The lower door of a household refrigerator needs its visible outer skin: front, both sides, and a return behind. Datum: the door's centre line and its rear plane. The door is 760 mm wide and may be up to 100 mm deep. Plastic caps close top and bottom; they will be moulded to your outline, stand 1,028 mm apart and each lap 6 mm over the skin. A hinge bush 17 mm across sits in the caps 364 mm out and 24 mm in front of the rear plane, so the sides need depth there. On the rear plane the seal's retainer begins 369.2 mm from the centre line, and the skin must end at it.

Foam is poured inside and bonds to the skin, which then takes knocks, wiping and kitchen damp. The colour is white. 100,000 a year.

The foam will carry the load, so the skin can be thin: 0.5 mm DC01 steel, blanked, folded and rolled, then painted white. It is 1,040 mm high, the 1,028 mm between the caps plus two laps of 6 mm.

A flat front this large would show every ripple of the foam. I bow it to a radius of 2,200 mm, which brings the middle about 33 mm forward of the edges and stiffens the sheet. The door is then 91 mm deep in the middle and about 58 mm at the sides, enough for the hinge bush.

The front corners are rolled to 14 mm. Behind, each side turns in by 10.8 mm and stops at the seal's retainer; that fold has an inside radius of 0.5 mm. The section is the same from top to bottom, without holes, so one set of bends makes it.

CAD program (FreeCAD, mm):

```python
"""Food door skin. The door's rear plane is y = -12 and its front faces -Y; the skin's lower edge is z = 0."""

from math import cos, radians, sin

import FreeCAD as App
import Part
from FreeCAD import Vector

WIDTH = 760
SHEET = 0.5
HALF = WIDTH / 2
DOOR_BACK, DOOR_FRONT, BOW_R, BOW_ANGLE, DOOR_R = -12, -103, 2200, 9.6, 14
FOOD_DOOR_Z = (38, 1121)
END_CAP_H = 18
GRIP_CAP_H = 37
CAP_LAP = 6
GASKET_X = 364
SLOT_W = 10.4
SHELL_X = GASKET_X + SLOT_W / 2


def door_plan(grow, back, back_r):
    """The bowed section of a door."""
    s, c = sin(radians(BOW_ANGLE)), cos(radians(BOW_ANGLE))
    x = HALF + grow

    # The bow, and the front corners that its tangents run into
    bow_y = DOOR_FRONT + BOW_R
    bow_end = Vector((BOW_R + grow) * s, bow_y - (BOW_R + grow) * c, 0)
    bow_mid = Vector(0, DOOR_FRONT - grow, 0)
    corner_x = HALF - DOOR_R
    corner_y = bow_y - (BOW_R - DOOR_R - corner_x * s) / c
    corner_r = DOOR_R + grow
    corner_end = Vector(corner_x + corner_r * s, corner_y - corner_r * c, 0)
    mid_angle = radians((90 - BOW_ANGLE) / 2)
    corner_mid = Vector(corner_x + corner_r * cos(mid_angle), corner_y - corner_r * sin(mid_angle), 0)

    # Right half from the back to the bow, and its mirror image
    back_mid = back_r * (1 - cos(radians(45)))
    r = [
        Vector(x - back_r, back, 0),
        Vector(x - back_mid, back - back_mid, 0),
        Vector(x, back - back_r, 0),
        Vector(x, corner_y, 0),
        corner_mid,
        corner_end,
        bow_end,
    ]
    l = [Vector(-p.x, p.y, 0) for p in r]

    outline = [
        Part.LineSegment(l[0], r[0]),
        Part.Arc(r[0], r[1], r[2]),
        Part.LineSegment(r[2], r[3]),
        Part.Arc(r[3], r[4], r[5]),
        Part.LineSegment(r[5], r[6]),
        Part.Arc(r[6], bow_mid, l[6]),
        Part.LineSegment(l[6], l[5]),
        Part.Arc(l[5], l[4], l[3]),
        Part.LineSegment(l[3], l[2]),
        Part.Arc(l[2], l[1], l[0]),
    ]
    return Part.Face(Part.Wire([curve.toShape() for curve in outline]))


height = FOOD_DOOR_Z[1] - FOOD_DOOR_Z[0]
length = height - END_CAP_H - GRIP_CAP_H + 2 * CAP_LAP

sheet = door_plan(0, DOOR_BACK, 2 * SHEET).extrude(Vector(0, 0, length))
sheet = sheet.cut(door_plan(-SHEET, DOOR_BACK - SHEET, SHEET).extrude(Vector(0, 0, length)))
sheet = sheet.cut(Part.makeBox(2 * SHELL_X, 4, length, Vector(-SHELL_X, DOOR_BACK - 2, 0)))

result = sheet
Part.show(result)
```
